This is the light window for a row of amber warning lamps in the end wall of a driverless vehicle. It must pass the light, look dark when off, and keep dust out.

Datum is the centre of the opening on the wall's inner face. The steel wall is 10 mm thick, and the opening is 215 × 43 mm with 5 mm corners. The window goes in from behind and may not stand proud outside.

It also carries the lamp board: 214 × 36 × 1.6 mm, with two M3 × 8 screws at ±101 mm. The lamps lie within 180 × 24 mm and need 4 mm of depth. Behind the wall a steel bar starts 31 mm above centre, and another window 46 mm below it. Knocks from pallets and tools happen. We need 240 a year, and no mould will be paid for.

With no mould, the lens is milled from smoked plate, the back first. Polycarbonate is the choice because it takes a knock that would crack acrylic.

A plug of 214 × 42 mm fills the opening with 0.5 mm all round and reaches 9 mm in, so its face lies 1 mm behind the wall's and is spared some scraping. Behind it a flange of 240 × 60 mm, 10 mm thick, overlaps the steel by 12.5 mm at the ends and 8.5 mm above and below. That is the land for the adhesive that holds and seals it. The flange ends 1 mm under the steel bar.

A pocket in the back, 184 × 28 mm and 5 mm deep, takes the lamps. The M3 threads sit beyond its ends in full thickness, cut 7.5 mm deep for screws that reach 6.4 mm in.

CAD program (CadQuery, mm):

```python
"""End lens."""

import cadquery as cq

LAMP = (215, 43)
WINDOW_R = 5
LENS, LENS_T, LENS_POCKET, LENS_POCKET_R, LENS_SCREW_X, LENS_THREAD = (240, 60), 10, (184, 28, 5), 6, 101, 7.5  # flange behind the wall
PITCH = {3: 0.5, 4: 0.7, 5: 0.8, 6: 1, 8: 1.25, 10: 1.5, 12: 1.75, 16: 2, 20: 2.5, 24: 3}


def pair(x, y=0):
    return [(-x, y), (x, y)]


def rounded_block(length, width, height, radius, z):
    """A block with rounded upright edges, standing on z."""
    return (
        cq.Workplane("XY", origin=(0, 0, z))
        .box(length, width, height, centered=(True, True, False))
        .edges("|Z")
        .fillet(radius)
    )


def tapped(d, depth):
    """Blind thread, going up from the origin; the tap drill goes three pitches deeper and ends in its point."""
    core, deep = round(d - PITCH[d], 1), depth + 3 * PITCH[d]
    return (
        cq.Workplane("XZ")
        .polyline([
            (0, 0), (d / 2, 0), (d / 2, depth),
            (core / 2, depth), (core / 2, deep), (0, deep + 0.3 * core),
        ])
        .close()
        .revolve(360, (0, 0, 0), (0, 1, 0))
    )


END_GLAZING = 9
reach = END_GLAZING

lens = (
    rounded_block(*LENS, LENS_T, WINDOW_R, -LENS_T)
    .union(rounded_block(LAMP[0] - 1, LAMP[1] - 1, reach, WINDOW_R, 0))
    .cut(rounded_block(*LENS_POCKET, LENS_POCKET_R, -LENS_T))
)
for x, y in pair(LENS_SCREW_X):
    lens = lens.cut(tapped(3, LENS_THREAD).translate((x, y, -LENS_T)))

result = lens
```
